One wall of a small robot's turret carries the shoulder servo and the foot of a levelling rod. Heights are from the board, other sizes from the turning axis. The wall stands on a floor 30.3 mm up, with M3 screws at 22 mm to the side, 21.5 forward and 17 rearward; a third screw end comes up at 20.8 to the side, 12 forward. The servo's ears seat on the wall's outer face, 31.6 mm to the side, with the shaft 14 forward and 90 up. Its case is 40.4 × 19.8 mm; its ears are 54 × 18.8 mm with holes on 48 × 10 mm, their middle 10.1 mm from the shaft. The rod turns in a flanged bearing, 7 mm outside, at 17 rearward and 99 up. The servo twists with 1.08 N·m; the rod pulls 4 N. 1,500 are needed yearly.

The wall needs a foot to screw down and an accurate upright face, so it is one piece of 2 mm 5052-H32, laser-cut and bent inward with a 2 mm radius.

A servo lying level would put its rear ear right over the rod's pivot: the ear reaches 37 mm back and 9.4 mm up from the shaft, and the pivot is 31 back and 9 up. I turn the servo's rear end down by 32°, which leaves about 10 mm between case and bearing.

Bending moves holes by a few tenths, too much for a shaft and a bearing that must line up with other parts. So the four M4 threads for the ears and the 6.99 mm bearing seat are made after bending, in a jig that takes the wall by its flange. The flange has three 3.2 mm holes. The top is 113 mm above the board, and a 24 mm wide opening runs up through the bend.

The part in CadQuery (millimetres):

```python
"""Near side."""

import math
import cadquery as cq

T = 2.0
BEND_R = 2.0
CORNER_R = 1.5
CLEAR = {2: 2.2, 3: 3.2, 4: 4.4}
LEAD_IN = 0.3
F683 = dict(bore=3, outside=7, width=3, inner=4.3, flange=8.1, lip=0.8, corner=0.1)
F684 = dict(bore=4, outside=9, width=4, inner=5.6, flange=10.3, lip=1.0, corner=0.1)
B6805 = dict(bore=25, outside=37, width=7, inner=28.8, flange=0, lip=0, corner=0.3)
PRESS = 0.01  # seats are reamed this much under the bearing (N7)
SEAT3 = F683["outside"] - PRESS
PROUD3, PROUD4 = (b["width"] - b["lip"] - T for b in (F683, F684))
SHIM = 0.5
SERVO_MID = 10.1
EAR_HOLES = (48, 10)  # standard-size servo mounting pattern; the plates are tapped M4
SPLINE_TOP = 12.4
WINDOW = (41, 20.5)
RIB_NOTCH = (52, 2.2)
HORN_WEB = 1.5
HORN_FACE = SPLINE_TOP + HORN_WEB
FOREARM_GAP = 18
LONG_SPACER_L = 5
PEDESTAL_H = 15.5
RING_SCREW_R = 24
RECESS = 1.2
HUB_DISC_Z = PEDESTAL_H + LONG_SPACER_L
BEARING_Z = HUB_DISC_Z + T
BEARING_TOP = BEARING_Z + B6805["width"]
FLOOR_Z = BEARING_TOP - RECESS
DECK = FLOOR_Z + T
FLOOR_W = 51
FLANGE_SCREW_X, FLANGE_SCREW_Y, FLANGE_EDGE = (-21.5, 17), 22, 17.5
TURRET_H, CROWN_X, CROWN_R = 113, -16.5, 20.5
CROWN = (CROWN_X, TURRET_H - CROWN_R)
SIDE_FOOT = (-29, 24)
SIDE_REAR = [(SIDE_FOOT[1], 37), (31, 43), (31, 76)]
SIDE_FRONT = [(-43, 86.5), (-43, 57.5), (SIDE_FOOT[0], 42.5)]
NEAR_LUG = [(22.5, 90.5), (22.5, 104.5), (7, 104.5)]
SIDE_HOLES = [(28, 74.5), (28, 46), (-39.5, 61)]
SIDE_SLOT_AT, SIDE_SLOT = (28, 63), (12.5, 3.2)
TIE_SLOT_AT, TIE_SLOT = (-21.5, 58.5), (12, 5.5)
SIDE_WINDOW_X, SIDE_WINDOW_W, SIDE_WINDOW_TOP = -2.5, 24, 44.5
SERVO_TILT = -32
SHOULDER = (-14, 90)
REAR_ARM = (31, 9)
PIVOT_GAP = PROUD4 + SHIM
HORN_Y = (PIVOT_GAP + FOREARM_GAP + 5 * T + SHIM + LONG_SPACER_L + 2 * PROUD3) / 2
SIDE_Y = HORN_Y + HORN_FACE


def reach(origin, angle, point):
    """A point of a link that lies at origin, turned by angle."""
    c, s = math.cos(math.radians(angle)), math.sin(math.radians(angle))
    return (origin[0] + point[0] * c - point[1] * s, origin[1] + point[0] * s + point[1] * c)


def crown_tangent(corner, turn):
    """Where a line from the corner touches the crown, on the side given by turn (1 or -1)."""
    heading = math.atan2(corner[1] - CROWN[1], corner[0] - CROWN[0])
    heading += turn * math.acos(CROWN_R / math.dist(corner, CROWN))
    return reach(CROWN, math.degrees(heading), (CROWN_R, 0))


LUG_PIN = reach(SHOULDER, 0, REAR_ARM)

bend_top, outer, inner = DECK + BEND_R + T, -SIDE_Y, -(SIDE_Y - T)
wall = cq.Workplane("XZ", origin=(0, outer, 0))
servo = wall.transformed(rotate=(0, 0, SERVO_TILT), offset=(*SHOULDER, 0)).center(SERVO_MID, 0)
root = [(x, bend_top) for x in SIDE_FOOT]
corners = SIDE_REAR + NEAR_LUG + SIDE_FRONT
ring_screw = reach((0, 0), -120, (RING_SCREW_R, 0))
screws = [(x, -FLANGE_SCREW_Y) for x in FLANGE_SCREW_X]

# upright wall
plate = (
    wall.polyline(root + SIDE_REAR + NEAR_LUG + [crown_tangent(NEAR_LUG[-1], 1)])
    .threePointArc((CROWN_X, TURRET_H), crown_tangent(SIDE_FRONT[0], -1))
    .polyline(SIDE_FRONT, includeCurrent=True)
    .close()
    .extrude(-T)
    .edges("|Y")
    .filter(lambda e: any(math.dist((e.Center().x, e.Center().z), c) < 0.01 for c in corners))
    .fillet(CORNER_R)
)

# bend and flange
bend = (inner + BEND_R, bend_top)
flange = (
    cq.Workplane("YZ", origin=(SIDE_FOOT[0], 0, 0))
    .moveTo(-FLANGE_EDGE, DECK)
    .lineTo(bend[0], DECK)
    .threePointArc(reach(bend, -135, (BEND_R + T, 0)), (outer, bend_top))
    .lineTo(inner, bend_top)
    .threePointArc(reach(bend, -135, (BEND_R, 0)), (bend[0], DECK + T))
    .lineTo(-FLANGE_EDGE, DECK + T)
    .close()
    .extrude(SIDE_FOOT[1] - SIDE_FOOT[0])
)
plate = plate.union(flange)

# the opening for a standard servo, with notches for the ribs on its ears
servo_window = (
    servo.rect(*WINDOW)
    .extrude(-T)
    .edges("|Y")
    .fillet(0.8)
    .union(servo.slot2D(*RIB_NOTCH).extrude(-T))
)
tie_slot = wall.center(*TIE_SLOT_AT).rect(*TIE_SLOT).extrude(-T).edges("|Y").fillet(CORNER_R)
side_slot = wall.center(*SIDE_SLOT_AT).slot2D(*SIDE_SLOT, 90).extrude(-T)
side_window = (
    wall.center(SIDE_WINDOW_X, DECK)
    .rect(SIDE_WINDOW_W, 2 * (SIDE_WINDOW_TOP - DECK))
    .extrude(-(SIDE_Y - FLOOR_W / 2))
    .edges("|Y")
    .fillet(CORNER_R)
)
plate = plate.cut(servo_window).cut(tie_slot).cut(side_slot).cut(side_window)

# holes in the wall, and the reamed bearing seat with its lead-in
plate = (
    plate.copyWorkplane(wall)
    .pushPoints(SIDE_HOLES)
    .hole(CLEAR[3])
    .pushPoints([LUG_PIN])
    .cskHole(SEAT3, SEAT3 + 2 * LEAD_IN, 90)
)
plate = plate.copyWorkplane(servo).rarray(*EAR_HOLES, 2, 2).hole(4)

# screw holes in the flange
plate = (
    plate.copyWorkplane(cq.Workplane("XY", origin=(0, 0, DECK + T)))
    .pushPoints(screws + [ring_screw])
    .hole(CLEAR[3])
)

result = plate
```
